- Top surface of a drone's right outer wing; 50 a year.
- Datum: root leading edge; x outboard, y aft. Length 1,345 mm, where a tip piece takes over.
- Chord 385 at the root, 189 at the outer end; the leading edge sweeps back 58 mm.
- Rib tops, in units of c (378 root, 182 outer end): Bézier (0,0) (0,.04) (.06,.1) (.26,.115) (.5,.11) (.7,.066), then straight to (1,0).
- Ribs stand at most 230 mm apart. Spars carry the bending.
- The lower skin meets this one at the chord plane, along the front and, inboard of the aileron, along the back.
- Aileron from x 746 outward; hinge line from y 253 to 209. Its inner hinge boss, 17 mm across, stands proud just inboard.
- Along the aileron, a 2 mm plywood web is bonded between the two skins, its aft face 9 mm ahead of the hinge line, 7 at the outer end.
- A wing-lock plate, 30 mm wide, runs from the root to x 68, centred on y 180; it is flush at the root and 1 mm proud at its outer end.
- Sun to 50 °C, rain. Weight is critical.

The spars take the bending. The skin holds the air's shape, keeps rain out and, with the lower skin and the seams between them, takes most of the wing's twist. It is vacuum-formed polycarbonate, finished at 0.8 mm, on one simple tool. A top surface alone has no undercut and lifts straight off.

Straight lines join the root section to the outer one, so every rib between them touches along its whole top edge.

At the back a 6 mm flat land bonds to the lower skin. At the front the two meet edge to edge. That keeps the nose smooth, but so thin a seam will limit the wing's life. Where it splits, the wing goes soft in twist, so the seam is to be checked before each flight, and a wing with a crack there stays on the ground.

The router then cuts the openings. Outboard of x 746 the skin stops about 5 mm ahead of the hinge line, so the aileron's nose can turn. A small notch clears the hinge boss, and a 31 mm wide one at the root takes the lock plate.

Between ribs, nothing stiffens the skin but the web ahead of the aileron. I accept some rippling in flight for the low weight. Ripples also soften the wing in twist, so the first one is to be twisted on the bench, to full aileron load, before it flies.

The model, in build123d:

```python
"""Upper skin right: the left skin mirrored, so outboard is -x here."""

from functools import cache
from build123d import *

GLUE, SEAM = 0.1, 0.16  # bond line; that between two formed edges
CHORD, TIP_CHORD, TIP_SWEEP = 385, 180, 61
PANEL = 1404
SKIN = 0.8
LAND = 6
UPPER = ((0, 0), (0, 0.04), (0.06, 0.1), (0.26, 0.115), (0.5, 0.11), (0.7, 0.066))  # nose curve; straight from there on
LOWER = ((0, 0), (0, 0.022), (0.06, 0.0374), (0.22, 0.031))
LOCK, LOCK_SLOPE, LOCK_TOP, LOCK_LENGTH, LOCK_HALF = (178, 14), -5, 22, 68, 15
AILERON_IN = 746
AILERON_OUT = 1345
AILERON_HINGE = 0.8
HINGE_RIB = 8
HINGE_GAP = 5
NOSE_Y = -830
POD_END = 420
ADD = Mode.ADD
CUT = Mode.SUBTRACT


def block(x0, x1, y0, y1, z0, z1, mode=ADD):
    with Locations((min(x0, x1), min(y0, y1), min(z0, z1))):
        Box(abs(x1 - x0), abs(y1 - y0), abs(z1 - z0), align=(Align.MIN,) * 3, mode=mode)


def slab(w, h, r, z0, z1, at=(0, 0), plane=Plane.XY, mode=ADD):
    """A rectangle with round corners, from z0 to z1."""
    with BuildSketch(plane.offset(z0)) as outline:
        with Locations(at):
            RectangleRounded(w, h, r)
    extrude(outline.sketch, z1 - z0, dir=plane.z_dir, mode=mode)


def prism(points, plane, start, end, mode=ADD, r=0):
    with BuildSketch(plane.offset(start)) as outline:
        Polygon(*points, align=None)
        if r:
            fillet(outline.vertices(), r)
    extrude(outline.sketch, end - start, dir=plane.z_dir, mode=mode)


def solve(f, lo, hi):
    """Where f changes sign between lo and hi."""
    for _ in range(40):
        mid = (lo + hi) / 2
        lo, hi = (mid, hi) if (f(mid) > 0) == (f(lo) > 0) else (lo, mid)
    return (lo + hi) / 2


def spline(points, tangents=None, steps=None):
    return Edge.make_spline([Vector(p) for p in points], tangents, parameters=steps or list(range(len(points))), scale=False)


def lines(*points):
    return [Edge.make_line(a, b) for a, b in zip(points, points[1:])]


def point(place, *p):
    return (place * Pos(*p)).position


def bezier(shape, t):
    while len(shape) > 1:
        shape = [(a[0] + t * (b[0] - a[0]), a[1] + t * (b[1] - a[1])) for a, b in zip(shape, shape[1:])]
    return Vector(*shape[0])


class Foil:
    """A panel's sections. Offsets count outward from the inside of its skin."""

    def __init__(self, upper, lower, chord, taper=0.0, sweep=0.0):
        self.shape, self.root, self.taper, self.sweep = {1: upper, -1: lower}, chord, taper, sweep

    def chord(self, x):
        return self.root - self.taper * x

    def nose(self, x):
        return self.sweep * x

    def at(self, x, fraction):
        return self.nose(x) + fraction * self.chord(x)

    def height(self, x, y, side):
        shape, c = self.shape[side], self.chord(x) - SKIN - LAND
        s = (y - self.nose(x) - SKIN) / c
        if s >= shape[-1][0]:
            return side * c * shape[-1][1] * (1 - s) / (1 - shape[-1][0])
        return side * c * bezier(shape, solve(lambda t: bezier(shape, t).X - s, 0, 1)).Y

    def flank(self, x, side, off, stop=None):
        shape, c, y0 = self.shape[side], self.chord(x) - SKIN - LAND, self.nose(x) + SKIN
        rates = [(b[0] - a[0], b[1] - a[1]) for a, b in zip(shape, shape[1:])]
        points, steps = [], 12
        for k in range(steps + 1):
            p, t = bezier(shape, k / steps) * c, bezier(rates, k / steps).normalized()
            points.append(Vector(x, y0 + p.X - off * t.Y, side * (p.Y + off * t.X)))
        ends = [Vector(0, r[0], side * r[1]) * (c * len(rates) / steps) for r in (rates[0], rates[-1])]
        last = points[-1]
        end = Vector(x, y0 + c, side * off) if stop is None else Vector(x, stop, last.Z + (stop - last.Y) * ends[1].Z / ends[1].Y)
        return [spline(points, ends), Edge.make_line(last, end)], points[0], end

    def skin(self, x, side, outside=SKIN, inside=0.0):
        (outer, a, b), (inner, c, d), end = self.flank(x, side, outside), self.flank(x, side, inside, self.at(x, 0.92) if inside else None), self.at(x, 1)
        return Wire([*outer, *lines(b, (x, end, side * outside), (x, end, 0), *([(x, d.Y, 0)] if inside else []), d), *inner, *lines(c, a)])

    def outside(self, x, off=SKIN):
        (upper, _, a), (lower, _, b), end = self.flank(x, 1, off), self.flank(x, -1, off), self.at(x, 1)
        return Wire([*upper, *lines(a, (x, end, off), (x, end, -off), b), *lower])

    def inside(self, x, off=-GLUE, stop=None):
        stop = stop or self.at(x, 0.93)
        (upper, _, a), (lower, _, b) = self.flank(x, 1, off, stop), self.flank(x, -1, off, stop)
        return Wire([*upper, *lines(a, b), *lower])


def ruled(*wires):
    return Solid.make_loft(list(wires), ruled=True)


OUTER = Foil(UPPER, LOWER, CHORD, (CHORD - TIP_CHORD) / PANEL, TIP_SWEEP / PANEL)


def aileron_hinge(x):
    """The hinge point at x, and the radius of the aileron's nose there."""
    y = OUTER.at(x, AILERON_HINGE)
    top, bottom = OUTER.height(x, y, 1), OUTER.height(x, y, -1)
    return Vector(x, y, (top + bottom) / 2), (top - bottom) / 2 + SKIN - 0.1


HINGE_IN, HINGE_OUT = aileron_hinge(AILERON_IN)[0], aileron_hinge(AILERON_OUT)[0]


def bond_line(z=0):
    """Trims a skin or shell back from the plane where it meets its other half."""
    block(-PANEL, PANEL, NOSE_Y, POD_END + 1, z - SEAM / 2, z + SEAM / 2, CUT)


LOCK_FRAME = Pos(0, *LOCK) * Rot(LOCK_SLOPE, 0, 0)


def aileron_opening():
    y0, y1, x = HINGE_IN.Y, HINGE_OUT.Y, AILERON_IN - HINGE_RIB - 0.5
    prism([(x, y0 - 9), (AILERON_IN, y0 - 9), (AILERON_IN, y0 - HINGE_GAP), (AILERON_OUT, y1 - HINGE_GAP + 1), (AILERON_OUT, CHORD), (AILERON_IN, CHORD),
           (AILERON_IN, y0 + 9), (x, y0 + 9)], Plane.XY, -30, 40, CUT)


@cache
def make_upper_skin_left():
    with BuildPart() as p:
        add(ruled(OUTER.skin(0, 1), OUTER.skin(AILERON_OUT, 1)))
        bond_line()
        aileron_opening()
        slab(2 * LOCK_LENGTH + 1, 2 * LOCK_HALF + 1, 4.5, 20, 50, (0, point(LOCK_FRAME, 0, 0, LOCK_TOP).Y), mode=CUT)
    return p.part


left = make_upper_skin_left()

with BuildPart() as p:
    add(mirror(left, Plane.YZ, mode=Mode.PRIVATE))

result = p.part
```
